- Carries the idler pulley of a timing belt in front of an upright plate, and moves along the plate to tension the belt.
- Datum: the plate's front face, distances forward from it.
- Pulley unit: from 17 to 31, belt in the middle at 24. Its fixed inner ring is 10 in outside diameter and stands 0.5 proud of the turning part, with a 5 mm bore for an M5 screw from the front.
- Plate: 6 thick, with a level slot for an M5 screw, 2.5 of travel each way.
- Belt load: 135 N in each of the two runs at the motor's peak, 270 N together, along the slot.
- The pulley must not tilt, or the belt climbs its flange.
- 200 a year.

The belt pulls 24 mm in front of the plate, so the post has to resist 270 N × 24 mm = 6.5 N·m of tilting. All its shapes are round, and I turn it from 6061 bar.

A foot 22 mm across and 4 mm thick stands on the plate. At the edge of its bearing face, 10.6 mm from the middle inside the chamfer, the moment becomes about 610 N, which the M5 screw's preload holds easily. A plain 12 mm post would nearly double that and bear on little more than the slot's edges.

In front of the foot the post narrows over a short cone to 12 mm. Its end bears on the pulley's inner ring, which keeps it 0.5 mm from the part that turns. The length is 17 mm. One M5 thread runs right through and takes the pulley's screw from the front and the plate's screw from behind.

The part in build123d (millimetres):

```python
"""Idler post. z runs backward from the end at the pulley; the plate's front face is at z = 17."""

from build123d import *

UP = (0, 0, 1)
CUT = Mode.SUBTRACT
LEAD_IN = 0.4
IDLER_POST_L = 17
IDLER_FOOT_D = 22
IDLER_FOOT_T = 4


def at(x, y, z, way=UP):
    """A place on a face; way points out of the metal."""
    return Plane((x, y, z), z_dir=way).location


def drill(places, d, depth):
    with Locations(*places):
        Cylinder(d / 2, depth, align=(Align.CENTER, Align.CENTER, Align.MAX), mode=CUT)


def outline(*corners):
    """A sketch through corners (u, v) or (u, v, radius)."""
    with BuildSketch(mode=Mode.PRIVATE) as sketch:
        with BuildLine():
            Polyline(*[c[:2] for c in corners], close=True)
        make_face()
        for u, v, radius in (c for c in corners if len(c) > 2):
            fillet(sketch.vertices().sort_by_distance((u, v, 0))[0], radius)
    return sketch.sketch


def turned(*profile, mode=Mode.ADD):
    """A solid of revolution about z through (diameter, z)."""
    revolve(Plane.XZ * outline(*[(d / 2, z) for d, z in profile]), Axis.Z, mode=mode)


with BuildPart() as part:
    neck, end = IDLER_POST_L - IDLER_FOOT_T, IDLER_POST_L
    turned((0, 0), (12 - 2 * LEAD_IN, 0), (12, LEAD_IN), (12, neck - 2), (16, neck), (IDLER_FOOT_D, neck), (IDLER_FOOT_D, end - LEAD_IN), (IDLER_FOOT_D - 2 * LEAD_IN, end), (0, end))
    drill([at(0, 0, IDLER_POST_L)], 5, IDLER_POST_L)

result = part.part
```
